The swinging head of a robot tongue is built on this part. Five a year.

Datum: swing axis and the plane z = 0 square to it; y rearward, in mm.

- Round servo horn, 21 x 2, lower face at z = −2.5. Journal below, shoulder at z = −5, with a 9 mm pilot 2 high. Four 2 mm screws on a 15 mm circle join both through this part.
- Two micro servos, 22.5 x 12, ears seated at x = ±17; screws at y = −51.75 and −23.75, z = 9.5. They drop in from above.
- One servo's arm, at x = 4.5 to 6, sweeps a 15 mm radius about y = −32.5, z = 9.5.
- Tongue root: seat at z = 2, 29 wide, y = −71 to −55; M2 screws at (±11, −60), 2.5 mm dowels at (±11, −67). Its soft skin slides on beneath it from the front.
- A loaded tendon turns at (5.25, −51.5, 1.5) and runs forward.
- A servo bracket clamps against z = −5.
- Moment at the axis: 0.3 N m.

Nearly everything sits on top or bolts flat underneath, so the part is a deck from z = 0 to −5, printed in PLA on its underside. It is 38 mm wide and 93 long, with a round tail of 13 mm radius about the axis.

A pocket 2.5 mm deep centres the horn, and a 9.2 mm hole below centres the journal. The same four screws clamp horn, deck and journal together.

Each micro servo drops into an open cradle with 5 mm lugs. The arm dips to z = −5.5, right through the deck, so it gets a slot 3.5 x 29 mm.

The root's seat is raised 2 mm and parted where the tendon passes. A small post behind it holds a ceramic eyelet, because a loaded line would saw into PLA. In front of the seat the deck is 1 mm lower, which makes room for the skin. The dowel holes go right through, so one pair of dowels also places the bracket.

The model, in CadQuery:

```python
"""Holder."""

import cadquery as cq

PLAY, LEAD_IN = 0.3, 0.3  # beside printed faces; at the mouths of bores
M2_CLEAR = 2.4
PILOT_2 = 1.6
DISC_D = 21
DISC_T = 2
DISC_CIRCLE = 15
DISC_UNDER = 39.5
DISC_TOP = DISC_UNDER + DISC_T
MICRO_W = 12
MICRO_L = 22.5
MICRO_SEAT = 20
MICRO_EARS_L, MICRO_HOLES = 32.5, 28
HORN_FOOT = 28
HORN_H = 4.5
HORN_T = 1.5
HORN_PLANE = HORN_FOOT + HORN_H - HORN_T / 2
SWING_SERVO_Z = 39
JOURNAL_PILOT = 9
DECK_W, DECK_T, DECK_FRONT, DECK_WAIST = 38, 5, -80, -31
DECK_TAIL_R, DISC_POCKET = 13, DISC_TOP - SWING_SERVO_Z
UPPER_X, UPPER_Y, UPPER_Z = 37, -37.75, 9.5  # bottoms and middle of the upper servos
LUG_T, LUG_H = 5, 13.5
LUG_X = UPPER_X - MICRO_SEAT
CURL_X = UPPER_X - HORN_PLANE
HORN_SLOT_W, HORN_SLOT = 3.5, (-47, -18)
SKIN_ROOM_W, SKIN_ROOM_T = 34, 1  # the skin slides on between the deck and the root
CORE_T = 7
CORE_Z = 5.5
ROOT_REAR = -55
FOOT_W = 29
SKIN_REAR = -71
CLAMP_X, CLAMP_Y = 11, -60
DOWEL_Y = -67
DOWEL_HOLE = 2.7
EYE_D = 1.6
GUIDE_Y, GUIDE_Z, GUIDE_W = -51.5, 1.5, 5.5  # where the loaded tendon turns, and the width of its post
EYELET_L = 2
EYELET_SEAT = 2.6


def mirrored(*points):
    return [(side * x, y) for x, y in points for side in (-1, 1)]


UPPER_SCREWS = [(UPPER_Y + side * MICRO_HOLES / 2, UPPER_Z) for side in (-1, 1)]
CLAMP_SCREWS, DOWELS = mirrored((CLAMP_X, CLAMP_Y)), mirrored((CLAMP_X, DOWEL_Y))


def span(a0, a1, b0, b1):
    """A rectangle from a0 to a1 and b0 to b1."""
    return cq.Workplane("XY").moveTo((a0 + a1) / 2, (b0 + b1) / 2).rect(abs(a1 - a0), abs(b1 - b0))


lugs_front, lugs_rear, seat = UPPER_Y - MICRO_EARS_L / 2, UPPER_Y + MICRO_EARS_L / 2, CORE_Z - CORE_T / 2

edge = [(DECK_W / 2, DECK_FRONT), (DECK_W / 2, DECK_WAIST), (LUG_X, lugs_rear), (DECK_TAIL_R, 0)]
holder = (
    cq.Workplane("XY")
    .polyline(edge + [(-x, y) for x, y in reversed(edge)])
    .close()
    .extrude(-DECK_T)
    .edges("|Z")
    .edges("<Y")
    .fillet(3)
    .union(cq.Workplane("XY").circle(DECK_TAIL_R).extrude(-DECK_T))
)
holder = holder.edges("<Z or >Z").filter(lambda e: e.Center().y < DECK_WAIST).chamfer(0.5)
holder = holder.cut(
    cq.Workplane("XY")
    .center(CURL_X, sum(HORN_SLOT) / 2)
    .slot2D(HORN_SLOT[1] - HORN_SLOT[0], HORN_SLOT_W, 90)
    .extrude(-DECK_T)
)

# a cradle for each upper servo
bay_front, bay_rear = UPPER_Y - MICRO_L / 2 - PLAY, UPPER_Y + MICRO_L / 2 + PLAY
bay_floor = UPPER_Z - MICRO_W / 2
for side in (-1, 1):
    cradle = (
        cq.Workplane("YZ", origin=(side * LUG_X, 0, 0))
        .polyline(
            [
                (lugs_front, 0),
                (lugs_rear, 0),
                (lugs_rear, LUG_H),
                (bay_rear, LUG_H),
                (bay_rear, bay_floor),
                (bay_front, bay_floor),
                (bay_front, LUG_H),
                (lugs_front, LUG_H),
            ]
        )
        .close()
        .pushPoints(UPPER_SCREWS)
        .circle(PILOT_2 / 2)
        .extrude(-side * LUG_T)
    )
    holder = holder.union(cradle)

# seat of the tongue root, parted for the lower curl tendon
root_seat = (
    span(-FOOT_W / 2, FOOT_W / 2, SKIN_REAR + PLAY, ROOT_REAR)
    .extrude(seat)
    .cut(span(CURL_X - GUIDE_W / 2, CURL_X + EYE_D, SKIN_REAR, ROOT_REAR).extrude(seat))
)
holder = holder.union(root_seat)
holder = holder.cut(
    span(-SKIN_ROOM_W / 2, SKIN_ROOM_W / 2, DECK_FRONT - 1, SKIN_REAR + PLAY).extrude(-SKIN_ROOM_T)
)

# post of that tendon's guide
holder = holder.union(
    span(CURL_X - GUIDE_W / 2, CURL_X + GUIDE_W / 2, ROOT_REAR + PLAY, GUIDE_Y).extrude(GUIDE_Z + GUIDE_W / 2)
)
holder = (
    holder.copyWorkplane(cq.Workplane("ZX", origin=(CURL_X, GUIDE_Y, GUIDE_Z)))
    .pushPoints([(0, 0)])
    .cboreHole(EYE_D, EYELET_SEAT, EYELET_L, depth=GUIDE_Y - ROOT_REAR)
)

root_plane = cq.Workplane("XY", origin=(0, 0, seat))
holder = holder.copyWorkplane(root_plane).pushPoints(CLAMP_SCREWS).hole(M2_CLEAR)
holder = holder.copyWorkplane(root_plane).pushPoints(DOWELS).cskHole(DOWEL_HOLE, DOWEL_HOLE + 2 * LEAD_IN, 90)

# centres the round horn
holder = (
    holder.cut(cq.Workplane("XY").circle((DISC_D + PLAY) / 2).extrude(-DISC_POCKET))
    .edges(cq.selectors.NearestToPointSelector((0, 0, 0)))
    .chamfer(LEAD_IN)
)
holder = (
    holder.copyWorkplane(cq.Workplane("YX", origin=(0, 0, -DECK_T)))
    .pushPoints([(0, 0)])
    .cskHole(JOURNAL_PILOT + 0.2, JOURNAL_PILOT + 0.2 + 2 * LEAD_IN, 90)
)
holder = holder.copyWorkplane(cq.Workplane("XY")).polarArray(DISC_CIRCLE / 2, 0, 360, 4).hole(M2_CLEAR)

result = holder
```
